The skirt closes the robot's side below the body panels and hides the drive wheel. It meets door frames and skirting boards, and it comes off when a wheel is serviced.

All sizes are from the floor under the body's middle.
- The body's side above it ends at 95.8 mm. Its surface is 225 mm out at mid-length and 213 at 158 mm forward or back, where the end skirts begin.
- The end skirts carry contact strips from 50 to 68 mm high; the side should continue that line.
- Two steel tabs face outward 212 mm out, 119 forward and back, with M4 threads at 78 high. The body panel's own tabs, 2.5 mm thick, lie on them.
- The tyre's outer face is 207.5 mm out.
- Keep at least 30 mm off the floor.

The two sides match after a half turn. 8,000 a year.

Front and rear of the base are alike at this height, so one moulding serves both sides, turned round. It is black ABS, 3 mm thick, 315 mm long, and reaches from 38 to 95 mm above the floor.

A bead from 50 to 68 mm carries on the line of the contact strips and stands 3.5 mm proud. It is the first part of the skirt to meet a skirting board. The inside follows it, so the wall stays even and the bead also stiffens the strip.

Each screw sits in a round well that reaches in to the body panel's tab. One M4 screw then clamps skirt and panel tab to the steel, and taking out two screws frees the skirt. The mould opens sideways, along the wells. The inner wall stays about 13 mm from the tyre at mid-length.

The model, in CadQuery:

```python
"""Side skirt, drawn in its place on the robot's left side; the same piece, turned round, serves the right.

It is laid out from the floor under the body's middle, with z up, and then moved to its own origin:
212 mm out, at mid-length and 38 mm above the floor, with x toward the robot's rear, y up and z outward.
"""

import math
import cadquery as cq

X = cq.Vector(1, 0, 0)
SIDES = (1, -1)
WALL = 3  # of all shells
SEAM = 0.8  # between fixed shells
HULL = [(-267, 20, 267, 20, 223, 3.3, 3.3), (-270, 95, 270, 95, 225, 3.3, 3.3), (-273, 170, 273, 170, 227, 3.3, 3.3),
        (-273, 250, 271, 250, 228, 3.3, 3.2),
        (-266, 340, 270, 340, 229.5, 3.25, 3.2), (-256, 450, 266, 450, 229.5, 3.2, 3.2), (-246, 560, 261, 560, 229.5, 3.2, 3.3),
        (-235, 670, 254, 670, 229.5, 3.2, 3.4),
        (-226, 760, 247, 760, 229.4, 3.2, 3.5)]
SKIRT_Z, SKIRT_TOP, SKIRT_JOINT = 38, 95, 158
BUMPER_Z = 50
BUMPER_H = 18
RIDGE_OUT = 3.5
SKIRT_SCREW_Y = 119
SKIRT_SCREW_Z = 78
SIDE_TAB_X = 212
DRAFT = 1
CLEAR = {3: 3.4, 4: 4.5, 5: 5.5, 6: 6.6}


def blend(rows, t):
    """The smooth curve that a table of rows steers, at t from 0 to the last row's number."""
    k = min(int(t), len(rows) - 2)
    u = t - k
    rows = [[2 * a - b for a, b in zip(rows[0], rows[1])], *rows, [2 * a - b for a, b in zip(rows[-1], rows[-2])]]
    weights = ((1 - u) ** 3, 3 * u**3 - 6 * u * u + 4, -3 * u**3 + 3 * u * u + 3 * u + 1, u**3)
    return [sum(w * v for w, v in zip(weights, column)) / 6 for column in zip(*rows[k:k + 4])]


def steps(a, b, count):
    return [a + (b - a) * k / count for k in range(count + 1)]


def root(rising, low, high):
    for _ in range(26):
        mid = (low + high) / 2
        low, high = (low, mid) if rising(mid) > 0 else (mid, high)
    return mid


def oval(front, rear, count=48):
    """Points round a unit square with crowned sides and corners of the given fullness, from the middle of its front."""
    points = []
    for k in range(count):
        angle = math.radians(360 * k / count - 90)
        x, y = math.cos(angle), math.sin(angle)
        n = rear if y > 0 else front
        size = (abs(x) ** n + abs(y) ** n) ** (1 / n)
        points.append((x / size, y / size))
    return points


def loop(points):
    return cq.Wire.assembleEdges([cq.Edge.makeSpline(points, periodic=True, parameters=list(range(len(points) + 1)))])


def skin(grid, inset=0.0):
    """A smooth solid through rings of points, or the room that lies a wall's thickness inside it."""
    rings = []
    for k, ring in enumerate(grid):
        flat = (ring[len(ring) // 3] - ring[0]).cross(ring[2 * len(ring) // 3] - ring[0])
        ups = [b - a for a, b in zip(grid[k - 1], grid[k + 1])] if 0 < k < len(grid) - 1 else [flat] * len(ring)
        rings.append([p - (ring[(i + 1) % len(ring)] - ring[i - 1]).cross(up).normalized() * inset
                      for i, (p, up) in enumerate(zip(ring, ups))])
    return cq.Workplane(obj=cq.Solid.makeLoft([loop(r) for r in rings]))


def rod(at, way, d, length, draft):
    """A pin from a point along a direction; with draft it widens on its way."""
    return cq.Workplane(obj=cq.Solid.makeCone(d / 2, d / 2 + length * math.tan(math.radians(draft)), length, at, way))


def hull_ring(t, count=48, inset=0.0):
    y0, z0, y1, z1, half, *n = blend(HULL, t)
    middle = cq.Vector(0, y0 + y1, z0 + z1) * 0.5
    along = cq.Vector(0, y1 - y0, z1 - z0) * 0.5
    along = along * (1 - inset / along.Length)
    return [middle + X * ((half - inset) * x) + along * y for x, y in oval(*n, count)]


def station(y, z):
    """Which section of the body passes through this point of the side view."""
    def above(t):
        y0, z0, y1, z1 = blend(HULL, t)[:4]
        return z0 + (z1 - z0) * (y - y0) / (y1 - y0) - z
    return root(above, 0, len(HULL) - 1)


def lower_hull(inset=0.0):
    return skin([hull_ring(t) for t in steps(0, 6.6, 11)], inset)


def plan_ring(z, inset, at):
    """The body's outline at a height, set in, from the middle of its back; drawn at another height."""
    ring = [cq.Vector(p.x, p.y, at) for p in hull_ring(station(0, z), inset=inset)]
    return loop(ring[len(ring) // 2:] + ring[:len(ring) // 2])


def plan_solid(z, *rings):
    """A drafted solid on the body's outline at z, through (inset, height) pairs."""
    return cq.Workplane(obj=cq.Solid.makeLoft([plan_ring(z, inset, at) for inset, at in rings], True))


def rub_ridge(inset):
    """The bead that carries the bumpers' line along the sides."""
    low, high = BUMPER_Z + inset / 3, BUMPER_Z + BUMPER_H - inset / 3
    return plan_solid((low + high) / 2, (inset + 1, low - 1), (inset - RIDGE_OUT, low + 4), (inset - RIDGE_OUT, high - 4), (inset + 1, high + 1))


outside, room = (lower_hull(t).union(rub_ridge(t)) for t in (0, WALL))

# The wall's hidden side, with its edges and bosses
hidden = (
    cq.Workplane("XY", origin=(150, 0, SKIRT_Z))
    .box(150, 2 * SKIRT_JOINT - SEAM, SKIRT_TOP - SKIRT_Z, centered=(False, True, False))
    .cut(room)
)

# A well for each screw head, with its floor on the seat: the cup, then the well and the hole
for s in SIDES:
    seat = cq.Vector(SIDE_TAB_X + 2.5, s * SKIRT_SCREW_Y, SKIRT_SCREW_Z)
    hole = cq.Workplane("YZ", origin=(seat - X).toTuple()).circle(CLEAR[4] / 2).extrude(5)
    hidden = (
        hidden.union(rod(seat, X, 13, 60, DRAFT))
        .cut(rod(seat + X * 2.5, X, 8.6, 60, 0.6))
        .cut(hole)
    )

skirt = outside.intersect(hidden)

frame = cq.Plane(origin=(SIDE_TAB_X, 0, SKIRT_Z), xDir=(0, 1, 0), normal=(1, 0, 0))
result = cq.Workplane(obj=skirt.solids().val().moved(cq.Location(frame).inverse))
```
